The two posts of a machine canopy are open toward the middle, and each needs a lining that closes its front and inner side. A light cable bundle will be stuck to one of them.

Measure from the post's front edge, at table level. The post's side is a 2 mm sheet. M4 standoffs end 20 mm from its outer face: six stand 16 behind the front edge at heights 35, 205, 375, 545, 715 and 885, and two stand 108 behind it at 150 and 770. A rear flange begins 126.5 behind the front edge. A steel shoe fills the lowest 8 mm, and the roof is at 913.5. The posts are mirror images. We build 120 machines a year, so 240 linings.

One bend closes both open sides, so this is an L in 1.5 mm DC01, laser cut, folded and powder coated. The wide leg lies on the standoffs and is 123.5 mm, which stops 3 mm short of the post's rear flange. The short leg turns toward the post at its front edge. Standoffs and sheet leave 18 mm there, and the leg fills 17.7, so the lining always seats on the standoffs and never on its edge.

It is 902 mm long, from 9 to 911 above the table, clear of shoe and roof.

The eight 4.5 mm holes are symmetrical about mid-height, and so are the ends. Turned end for end, the same piece fits the mirror-image post, so there is only one to make and stock.

The part in FreeCAD (millimetres):

```python
"""Upright liner. Closes the post; x = 0 is the post's front edge, y = 0 is mid-height, 460 above the table, and z = 0 lies on the standoffs. Turned end for end, it serves the other side."""

import math

import FreeCAD as App
import Part
from FreeCAD import Vector

CLEAR = {3: 3.4, 4: 4.5, 5: 5.5, 6: 6.6, 8: 9}  # ISO 273, medium
SHEET = 1.5  # panels and covers, bent at a radius of one thickness
SIDES = (-1, 1)

DEPTH = 900
UPRIGHT_T, UPRIGHT_Y = 2, 770
UPRIGHT_DEEP = DEPTH - SHEET - UPRIGHT_Y
LINER_STANDOFF, LINER_MID, LINER_H = 20, 460, 902
LINER_SCREWS = [(16, LINER_MID + (k - 2.5) * 170) for k in range(6)] + [(108, LINER_MID + s * 310) for s in SIDES]  # from the upright's front edge and the table


def line(a, b):
    return Part.LineSegment(a, b).toShape()


def bend(start, centre, radius, end):
    """The quarter arc round the bend, from the flange to the web."""
    middle = centre + Vector(-1, 0, 1) * (radius * math.sqrt(0.5))
    return Part.Arc(start, middle, end).toShape()


# Section of the bent sheet, at the lower end of the liner
y = -LINER_H / 2
low = UPRIGHT_T + 0.3 - LINER_STANDOFF
wide = UPRIGHT_DEEP - 5
inner, outer = SHEET, 2 * SHEET
centre = Vector(outer, y, -inner)

p1 = Vector(0, y, low)
p2 = Vector(0, y, centre.z)
p3 = Vector(centre.x, y, SHEET)
p4 = Vector(wide, y, SHEET)
p5 = Vector(wide, y, 0)
p6 = Vector(centre.x, y, 0)
p7 = Vector(SHEET, y, centre.z)
p8 = Vector(SHEET, y, low)

outline = Part.Wire([
    line(p1, p2),
    bend(p2, centre, outer, p3),
    line(p3, p4),
    line(p4, p5),
    line(p5, p6),
    bend(p7, centre, inner, p6),
    line(p7, p8),
    line(p8, p1),
])
liner = Part.Face(outline).extrude(Vector(0, LINER_H, 0))

for sx, sy in LINER_SCREWS:
    liner = liner.cut(Part.makeCylinder(CLEAR[4] / 2, SHEET, Vector(sx, sy - LINER_MID, 0)))

result = liner
Part.show(result)
```
